The visible front of a robot's head closes a rear housing with 3 mm walls, 216 mm wide and 113 high, with bowed ends and 25 mm corners. From the middle of the housing's front rim, its inner rear wall is 98 mm behind; M3 x 8 screws come through that 3 mm wall, 70 mm to each side, 45 mm above and 44 below. The housing's floor has a 32 mm slot, open to the front, by which it slides over the neck; the face must close it ahead of the neck. The neck is 28 mm thick; its axis crosses the floor 60.7 mm behind the rim, and the head leans back 15 degrees on it. Camera lenses of 12 mm stand 4.5 mm ahead of the rim, 25 mm above the middle, at 33 mm on one side and 23 and 43 on the other. The camera's body, 170 mm wide and 30 high, is centred at the same height and reaches from 26 mm behind the rim to 2 mm ahead of it. The lenses look through two smoked panes, 49.4 x 26.4 x 2 mm. No screw may show in front. Indoors, 20 a year.

One piece must be cover, pane frame, slot cover and screw anchor, and only 20 are made, so I print it in PETG, face down, then fill and paint it.

The front wall is 4 mm thick and stands 9 mm ahead of the rim, with a 7 mm round on its edge. A 4 mm lip enters the housing with 0.4 mm of play and centres the face. Four 9 mm bosses run 103 mm back to the rear wall, with holes for M3 inserts, so all screws go in from behind. The upper two bosses pass only 0.5 mm above the camera's body, so they can't be thicker.

The two openings are 45 x 22 mm, centred 33 mm to each side, and look alike although the lenses behind them differ. Each pane drops in from inside onto a 2.5 mm ledge, behind 1.6 mm of wall. A tongue 31.2 mm wide fills the floor's slot and ends in a hollow round the neck.

The part in build123d (millimetres):

```python
"""Head face. The origin lies 46 mm behind the middle of the housing's front rim; +X is the way the head looks, +Z points to its top."""

import math
from build123d import *

SIDES = (-1, 1)
FORE = (1, 0, 0)
AFT = (-1, 0, 0)


def tan(degrees):
    return math.tan(math.radians(degrees))


def both(*points):
    """Each point on the right and on the left."""
    return [(x, side * y) for x, y in points for side in SIDES]


HEAD_PITCH = 15
HEAD_W, HEAD_H, HEAD_D, HEAD_FLAT, HEAD_R, HEAD_EDGE, HEAD_T, FACE_T = 216, 113, 110, 188, 25, 7, 3, 4
HEAD_SEAM = 46
HEAD_SLOT = 32
HEAD_PLAY = 0.4
EYE = (45, 22)
EYE_R = 8
EYE_Y = 33
EYE_Z = 25
EYE_LEDGE = 2.5
EYE_RECESS = 1.6
HEAD_BOSSES, BOSS_D = both((45, 70), (-44, 70)), 9  # z and y


def seat(point, way, x=None):
    """The place of a part whose +Z points along way."""
    return Location(Plane(point, x_dir=x, z_dir=way))


HEAD_FLOOR = HEAD_T - HEAD_H / 2
NECK_AT_FLOOR = (HEAD_FLOOR - HEAD_T / 2) * tan(HEAD_PITCH)
HEAD_INSERT = (4, 6)


def head_section(inset=0):
    x, y = HEAD_FLAT / 2, HEAD_H / 2
    with BuildSketch(mode=Mode.PRIVATE) as section:
        with BuildLine():
            for side in SIDES:
                Line((-x, side * y), (x, side * y))
                ThreePointArc((side * x, y), (side * HEAD_W / 2, 0), (side * x, -y))
        make_face()
        fillet(section.vertices(), HEAD_R)
        if inset:
            offset(amount=-inset)
    return section.sketch


inner, back = HEAD_D / 2 - FACE_T, HEAD_T - HEAD_D / 2
with BuildPart() as face:
    extrude(Plane.YZ.offset(HEAD_SEAM) * head_section(), amount=HEAD_D / 2 - HEAD_SEAM, dir=FORE)
    fillet(face.edges().group_by(Axis.X)[-1], HEAD_EDGE)
    extrude(Plane.YZ.offset(HEAD_SEAM) * head_section(HEAD_T + HEAD_PLAY), amount=4, dir=AFT)  # the lip that centres it
    extrude(Plane.YZ.offset(inner) * head_section(HEAD_T + HEAD_PLAY + 2), amount=20, dir=AFT, mode=Mode.SUBTRACT)
    with BuildSketch(Plane.XY.offset(HEAD_FLOOR)):  # the tongue that closes the slot
        with Locations((NECK_AT_FLOOR + 6, 0)):
            Rectangle(HEAD_SEAM - NECK_AT_FLOOR - 6, HEAD_SLOT - 2 * HEAD_PLAY, align=(Align.MIN, Align.CENTER))
        with Locations((NECK_AT_FLOOR, 0)):
            Circle(HEAD_SLOT / 2, mode=Mode.SUBTRACT)
    extrude(amount=-HEAD_T)
    with BuildSketch(Plane.YZ.offset(inner)):
        with Locations(*((y, z) for z, y in HEAD_BOSSES)):
            Circle(BOSS_D / 2)
    extrude(amount=back - inner)
    with Locations(*(seat((back, y, z), AFT) for z, y in HEAD_BOSSES)):
        Hole(HEAD_INSERT[0] / 2, HEAD_INSERT[1] + 2)
    for ledge, depth in ((EYE_LEDGE, FACE_T - EYE_RECESS), (0, FACE_T)):
        with BuildSketch(Plane.YZ.offset(inner)):
            with Locations(*((side * EYE_Y, EYE_Z) for side in SIDES)):
                RectangleRounded(EYE[0] + 2 * ledge, EYE[1] + 2 * ledge, EYE_R + ledge)
        extrude(amount=depth, mode=Mode.SUBTRACT)

result = face.part
```
